Cloth must not get into the ankle hinge of our leg exoskeleton. Please design the cover for its side away from the leg. Heights are from the floor, x runs toward the leg from the hinge's middle plane, y forward.

The hinge is an aluminium fork, 14 mm thick. It is 42 mm wide from z 70.3 to 84 and narrows to a 14 mm radius round the pivot at z 106. On its face at x -7 sits a disc, 15.5 mm across and 2.8 thick. Below z 75 a boss stands out to x -12.5.

A 6 mm steel bar swings 21 degrees each way in the fork's 7.2 mm slot. Its eye reaches up to 20 mm from the pivot. The foot block moves just under z 70.3.

A second cover closes the leg side. Two M3 screws come through it and the fork at y ±14, z 80. There is no load but knocks. 200 a year.

The cover carries nothing, so it only has to be thin, smooth and easy to replace. PA12, sintered, gives the close-fitting hollow without a mould.

It follows the fork with 0.3 mm to spare and stops at z 70.5, just above the shoulders, so the foot block can roll beneath it. Round the pivot a low round cap, 35 mm across, stands out to x -11.5. Inside it a 16.5 mm pocket clears the disc and leaves 1.4 mm of wall.

The bar's eye is wider than the fork's round end, so the cover has its own recess of 20.6 mm radius, 3.8 mm to this side of the middle. That leaves 0.8 mm beside the bar.

Both screws end in blind 4 mm holes for inserts, so no screw head shows on this face. The body's outer edges are rounded by 2 mm and the round cap's by 0.6, to let cloth slide over them.

CAD program (build123d, mm):

```python
"""Left ankle outer cover. It is drawn in the brief's axes and mirrored at the end: in the finished solid x runs away from the leg."""

from functools import cache
from math import cos, radians, sin
from build123d import *

ROLL_X = -6.5
ANKLE_Z = 106
INSERT_D = 4
ROOM = 0.3
HINGE_L = 42
KNUCKLE_R = 6
FORK_T, FORK_R, FORK_SLOT, SLOT_Z, SHOULDER_Z, FORK_BOSS_Z = 14, 14, 7.2, 85, 70.3, 75
ANKLE_DISC = (15.5, 2.8)
HORN_R = 20
ANKLE_CAP_R, ANKLE_CAP_X, ANKLE_BACK_X = 17.5, -11.5, 10
ANKLE_END = [(-14.4, 50), (ANKLE_BACK_X, 50), (ANKLE_BACK_X, 130), (-8.9, 130), (-8.9, 94, 20), (-14.4, 78, 10)]
ANKLE_SCREWS = [(-14, 80), (14, 80)]


def outline(corners):
    """A polygon through corners (u, v) or (u, v, radius)."""
    with BuildSketch() as sketch:
        Polygon(*[corner[:2] for corner in corners], align=None)
        for u, v, *radius in corners:
            if radius:
                fillet(sketch.vertices().sort_by_distance((u, v))[0], radius[0])
    return sketch.sketch


def oblong(u0, u1, v0, v1, *radius):
    return outline([(u0, v0, *radius), (u1, v0, *radius), (u1, v1, *radius), (u0, v1, *radius)])


def discs(d, *centres):
    with BuildSketch() as sketch:
        with Locations(*(centres or [(0, 0)])):
            Circle(d / 2)
    return sketch.sketch


def across(sketch, x0, x1, mode=Mode.ADD):
    """Extrudes a side view (y, z) from x0 to x1."""
    return extrude(Plane.YZ.offset(x0) * sketch, amount=x1 - x0, dir=(1, 0, 0), mode=mode)


def along(sketch, y0, y1, mode=Mode.ADD):
    """Extrudes an end view (x, z) from y0 to y1."""
    return extrude(Plane.XZ.offset(-y0) * sketch, amount=y1 - y0, dir=(0, 1, 0), mode=mode)


def polar(r, angle):
    """(y, z) at an angle from straight up toward the rear."""
    return -r * sin(radians(angle)), r * cos(radians(angle))


def skin(side_view, end_view, edge_radius):
    """The outer body of a pair of covers, from its two views, with rounded edges."""
    with BuildPart() as body:
        across(side_view, -40, 40)
        along(end_view, -60, 60, Mode.INTERSECT)
        flanks = [face for face in body.faces() if abs(face.normal_at().X) < 1e-4]
        fillet(ShapeList({edge for face in flanks for edge in face.edges()}).filter_by(Axis.X, reverse=True), edge_radius)
    return body.part


def fork_outline(room=0):
    half = HINGE_L / 2 + room
    with BuildSketch() as sketch:
        add(oblong(-half, half, SHOULDER_Z - room, SLOT_Z - 1))
        with BuildLine():
            y, z = polar(FORK_R + room, -71)
            Polyline((y, ANKLE_Z + z), (half, SLOT_Z - 1), (-half, SLOT_Z - 1), (-y, ANKLE_Z + z))
            ThreePointArc((-y, ANKLE_Z + z), (0, ANKLE_Z + FORK_R + room), (y, ANKLE_Z + z))
        make_face()
    return sketch.sketch


@cache
def ankle_housing():
    with BuildSketch() as side_view:
        with BuildLine():
            crown = CenterArc((0, ANKLE_Z), ANKLE_CAP_R - 0.5, 20, 128)
            Spline(crown @ 1, (-27, 76), tangents=(crown % 1, (0, -1)))
            FilletPolyline((-27, 76), (-27, 60), (23.5, 60), (23.5, 79), radius=3)
            Spline((23.5, 79), crown @ 0, tangents=((0, 1), crown % 0))
        make_face()
    gap = FORK_SLOT / 2 + 0.2
    with BuildPart() as housing:
        add(skin(side_view.sketch, outline(ANKLE_END), 2))
        across(discs(2 * ANKLE_CAP_R, (0, ANKLE_Z)), ANKLE_CAP_X, -gap)
        fillet(housing.faces().filter_by(Axis.X).filter_by_position(Axis.X, ANKLE_CAP_X - 0.1, ANKLE_CAP_X + 0.1).edges(), 0.6)
        along(oblong(-20, 20, 50, SHOULDER_Z + 0.2), -60, 60, Mode.SUBTRACT)
        along(oblong(-gap, gap, ANKLE_Z - 15, 130, 1), -60, 60, Mode.SUBTRACT)
        across(discs(2 * HORN_R + 1.2, (0, ANKLE_Z)), -gap, gap, Mode.SUBTRACT)
        across(fork_outline(ROOM), -FORK_T / 2, FORK_T / 2, Mode.SUBTRACT)
    return housing.part


@cache
def make_right_ankle_outer_cover():
    with BuildPart() as cover:
        add(ankle_housing())
        split(bisect_by=Plane.YZ.offset(-0.1), keep=Keep.BOTTOM)
        across(oblong(-HINGE_L / 2 - ROOM, HINGE_L / 2 + ROOM, 60, FORK_BOSS_Z + ROOM), ROLL_X - KNUCKLE_R - ROOM, 0, Mode.SUBTRACT)
        across(discs(ANKLE_DISC[0] + 1, (0, ANKLE_Z)), -FORK_T / 2 - ANKLE_DISC[1] - ROOM, 0, Mode.SUBTRACT)
        across(discs(INSERT_D, *ANKLE_SCREWS), -FORK_T / 2 - 4.8, 0, Mode.SUBTRACT)
    return cover.part


piece = make_right_ankle_outer_cover()

result = mirror(piece, Plane.YZ)
```
